Back, top and underside of an outdoor inverter's sealed box, closed by two 2 mm side walls to 450 wide, whose own front rims turn in 30 wide. Datum x,y,z: mid-width, underside, outer back face.

- 682 high. Cover gaskets seat at z 179.8, y 23–33 and 649–659; M5 cover screws y 667, x 0, ±180.
- Sink 400×330 at (0,361): M4 at x ±185, y 211–511 by 75; x 0, ±92, y 211, 511.
- Pots at (0,86), (±113,86), (±54.5,596), (±163.5,596): M4 at ±30, ±53; terminals inside need 64×22 below, 42×86 upper left, 42×64 upper right.
- Rear shroud: M5 at x 0, ±100, ±200, y 12, 670; x ±209, y 309, 389.
- Underside (x,z): M40 (−177,93), (−115,122), (46,122), (110.5,122), (175,122); M25 (−55.5,127), (−10.5,127), (−78,77), (−33,77), (12,77); M12 (185,64), (185,34); logger (137.5,49.5), window 17×39, M3 clinch nuts at ±14.5, ±34.5.
- Back: M16 cable entry at (200,38).
- Internal supports and earth stud: per board layout.
- IP65, light; 20,000 yearly.

Folding back, top and underside from one blank leaves only the two side walls to weld, so there is less seam to keep tight. The sheet is 5052-H32, 2 thick: it bends to a 2 mm inside radius, welds well and resists weather. It is pierced flat, while every hole in the three walls can still be reached.

Both ends turn in again as rims 34 wide. They give the gaskets a flat seat and keep the cover screws outside the seal. The rims are folded first, then the walls, and their corners are mitred to meet the sides' rims.

The sink's window is 356 × 286, which leaves a 22 mm land all round for its seal and screws. The pots' windows are only as large as their terminals need, 72 × 30, 50 × 88 and 50 × 72, so metal remains between them. Powder coating follows welding, with bare lands masked for the earthing washers.

The part in build123d (millimetres):

```python
"""Case tray. Back wall, top and gland wall in one U, with the rim turned in and mitred."""

from build123d import *

CLEAR = {3: 3.4, 4: 4.5, 5: 5.5, 6: 6.6, 8: 9, 10: 11}  # ISO 273 medium
CLINCH = {3: (4.2, 6.3, 1.5), 4: (5.4, 7.9, 2), 5: (6.4, 8.7, 2), 6: (8.7, 11, 4)}  # hole, body, height
STANDOFF_HOLE = 7.1


def grid(xs, ys):
    return [(x, y) for y in ys for x in xs]


def row(middle, pitch, count):
    return [middle + pitch * (k - (count - 1) / 2) for k in range(count)]


def around(middles, offsets):
    return [(x + dx, y + dy) for x, y in middles for dx, dy in offsets]


COVER_T = 2
FRONT = 186
COVER_INSIDE = FRONT - COVER_T
SPLIT = 290
UPPER_SCREWS = grid(row(0, 180, 3), [667]) + grid(row(0, 427, 2), [488, SPLIT + 18])
GASKET_T = 6
GASKET_SQUEEZE = 0.3
CASE_W, CASE_H = 450, 682
CASE_T = 2
CASE_BEND = 2 * CASE_T  # outside radius
RIM = COVER_INSIDE - GASKET_T * (1 - GASKET_SQUEEZE)
SIDE_RIM, END_RIM, MITRE = 30, 34, 14
OPENING_W = CASE_W - 2 * SIDE_RIM
EARTH_STUD = (56.5, 26)
LARGE_GLAND = (40, 15, 52, 56, 16, 36, 50, 45.5, 30)  # EN 62444 M40 x 1.5
SMALL_GLAND = (25, 11, 33, 36.5, 13, 31, 32, 40, 16)  # EN 62444 M25 x 1.5
FAN_GLAND = (16, 9, 20, 22, 9, 19, 19, 24, 8)  # EN 62444 M16 x 1.5
GLAND_PLAY = 0.3
LARGE_GLANDS = [(-177, 93), (-115, 122)] + grid(row(110.5, 64.5, 3), [122])  # battery 2, generator, load, grid
SMALL_GLANDS = grid(row(-33, 45, 2), [127]) + grid(row(-33, 45, 3), [77])  # data 2, solar 3
BREATHER_THREAD, BREATHERS = 12, grid([185], [64, 34])
FAN_GLAND_AT = (200, 38)
LOGGER_AT = (137.5, 49.5)
LOGGER_WINDOW = (17, 39)
LOGGER_SCREWS = grid(row(0, 29, 2), row(0, 69, 2))
SHROUD_SCREWS = grid(row(0, 100, 5), [12, CASE_H - 12])
HANDLE_Y = 349
ANGLE_X, ANGLE_Y = 209, row(0, 80, 2)  # the rear shroud's screws near the side walls; y from HANDLE_Y
ANGLE_SCREWS = around([(0, HANDLE_Y)], grid([-ANGLE_X, ANGLE_X], ANGLE_Y))
STIR_SCREWS = grid(row(0, 32, 2), [630])
SINK_W = 400
SINK_L = 330
SINK_Y = 361
SINK_LAND = 22
WINDOW_CORNER = 6
SINK_SCREWS = grid(row(0, SINK_W - 30, 2), row(SINK_Y, 75, 5)) + grid(row(0, 92, 3), row(SINK_Y, SINK_L - 30, 2))
BOOST_POTS = grid(row(0, 113, 3), [86])
UPPER_POTS = grid(row(0, 109, 4), [596])
TRANSFORMER_POTS, CHOKE_POTS = UPPER_POTS[:2], UPPER_POTS[2:]
POTS = BOOST_POTS + UPPER_POTS
POT_SCREWS = grid(row(0, 60, 2), row(0, 106, 2))
BOOST_WINDOW, TRANSFORMER_WINDOW, CHOKE_WINDOW = (72, 30), (50, 88), (50, 72)
BATTERY_BOARD_SCREWS = [(-172, 228), (-66, 228), (-128, 275)]
SOLAR_PILLAR, RIBBON_PILLAR = (-68, 275), (-12, 320)
POWER_BOARD_SCREWS = grid([12, 172], [228])
CONTROL_PILLARS = [(-172, 428), (-12, 428), (-132, 528), (-12, 528)]
OUTPUT_PILLARS = grid([12, 172], [315, 402])
AUX_PILLARS = grid([12, 172], [450, 528])
LOW_SCREWS, LOW_PILLARS = BATTERY_BOARD_SCREWS + POWER_BOARD_SCREWS, [RIBBON_PILLAR] + CONTROL_PILLARS + OUTPUT_PILLARS + AUX_PILLARS
LOW_SUPPORTS = LOW_SCREWS + LOW_PILLARS + [SOLAR_PILLAR]
SINK_SUPPORTS = [p for p in LOW_SUPPORTS if p[1] < SINK_Y + SINK_L / 2]
WALL_SUPPORTS = [p for p in LOW_SUPPORTS if p not in SINK_SUPPORTS]
BANK_PILLARS = [(88, 637.5), (208, 637.5), (128, 600.5), (136, 555)]
BAY_SUPPORTS = [(-184, 54), (-80, 54), (71, 54), (186, 76)] + grid([-184, -40, 104, 165], [186])
BOOST_SADDLES = {(-50, 165): 90, (40, 160): -45, (120, 165): 0}  # each with its turn
CHOKE_SADDLES = {(126, 628): 90, (202, 552): 0, (208, 470): 0}
SECONDARY_SADDLES = {(-90, 572): 90, (-23, 556): 0}
LOW_SADDLES, HIGH_SADDLES = [*BOOST_SADDLES, *CHOKE_SADDLES][:-1], [*CHOKE_SADDLES, *SECONDARY_SADDLES][2:]  # on standoffs, on pillars
WALL_STANDOFFS = WALL_SUPPORTS + BAY_SUPPORTS + STIR_SCREWS + LOW_SADDLES + HIGH_SADDLES + BANK_PILLARS
DOWN = (Align.CENTER, Align.CENTER, Align.MAX)


def drill(points, d, top, depth):
    with Locations(*[(x, y, top) for x, y in points]):
        Cylinder(d / 2, depth, align=DOWN, mode=Mode.SUBTRACT)


def folded(line, t):
    """Section of a sheet t thick with square bends of inside radius t, from the corners of its middle line."""
    line = [Vector(p) for p in line]
    ways = [(b - a).normalized() for a, b in zip(line, line[1:])]
    lefts = [Vector(-w.Y, w.X) * t / 2 for w in ways]
    shifts = [lefts[0], *(a + b for a, b in zip(lefts, lefts[1:])), lefts[-1]]
    with BuildSketch() as section:
        Polygon(*[p - s for p, s in zip(line, shifts)], *[p + s for p, s in zip(line, shifts)][::-1], align=None)
        for corner, shift, a, b in zip(line[1:], shifts[1:], ways, ways[1:]):
            inward = shift * a.cross(b).Z
            fillet(section.vertices().sort_by_distance(corner + inward)[0], t)
            fillet(section.vertices().sort_by_distance(corner - inward)[0], 2 * t)
    return section.sketch


m, half = CASE_T / 2, CASE_W / 2
with BuildPart() as tray:
    line = [(END_RIM, RIM - m), (m, RIM - m), (m, m), (CASE_H - m, m), (CASE_H - m, RIM - m), (CASE_H - END_RIM, RIM - m)]
    extrude(Plane.YZ * folded(line, CASE_T), amount=half - CASE_T, both=True)
    for side in (-1, 1):
        for end, way in ((0, 1), (CASE_H, -1)):
            root, knee, edge = (end + way * y for y in (CASE_BEND, MITRE, END_RIM))
            with BuildSketch(Plane.XY.offset(RIM)):
                Polygon((side * (half - CASE_BEND), root), (side * half, root), (side * half, edge),
                        (side * OPENING_W / 2, edge), (side * OPENING_W / 2, knee), align=None)
            extrude(amount=CASE_T, both=True, mode=Mode.SUBTRACT)
    with BuildSketch():  # windows and holes of the back wall
        with Locations((0, SINK_Y)):
            RectangleRounded(SINK_W - 2 * SINK_LAND, SINK_L - 2 * SINK_LAND, WINDOW_CORNER)
        for pots, window in ((BOOST_POTS, BOOST_WINDOW), (TRANSFORMER_POTS, TRANSFORMER_WINDOW), (CHOKE_POTS, CHOKE_WINDOW)):
            with Locations(*pots):
                RectangleRounded(*window, 8)
        for points, d in ((SINK_SCREWS + around(POTS, POT_SCREWS), CLEAR[4]), (SHROUD_SCREWS + ANGLE_SCREWS, CLEAR[5]), ([EARTH_STUD], 6),
                          (WALL_STANDOFFS, STANDOFF_HOLE), ([FAN_GLAND_AT], FAN_GLAND[0] + GLAND_PLAY)):
            with Locations(*points):
                Circle(d / 2)
    extrude(amount=CASE_T, mode=Mode.SUBTRACT)
    with BuildSketch(Plane.XZ):
        for points, thread in ((LARGE_GLANDS, LARGE_GLAND[0]), (SMALL_GLANDS, SMALL_GLAND[0]), (BREATHERS, BREATHER_THREAD)):
            with Locations(*points):
                Circle((thread + GLAND_PLAY) / 2)
        with Locations(LOGGER_AT):
            RectangleRounded(*LOGGER_WINDOW, 1)
            with Locations(*LOGGER_SCREWS):
                Circle(CLINCH[3][0] / 2)
    extrude(amount=-CASE_T, mode=Mode.SUBTRACT)
    drill(UPPER_SCREWS[:3], CLINCH[5][0], RIM, CASE_T)

result = tray.part
```
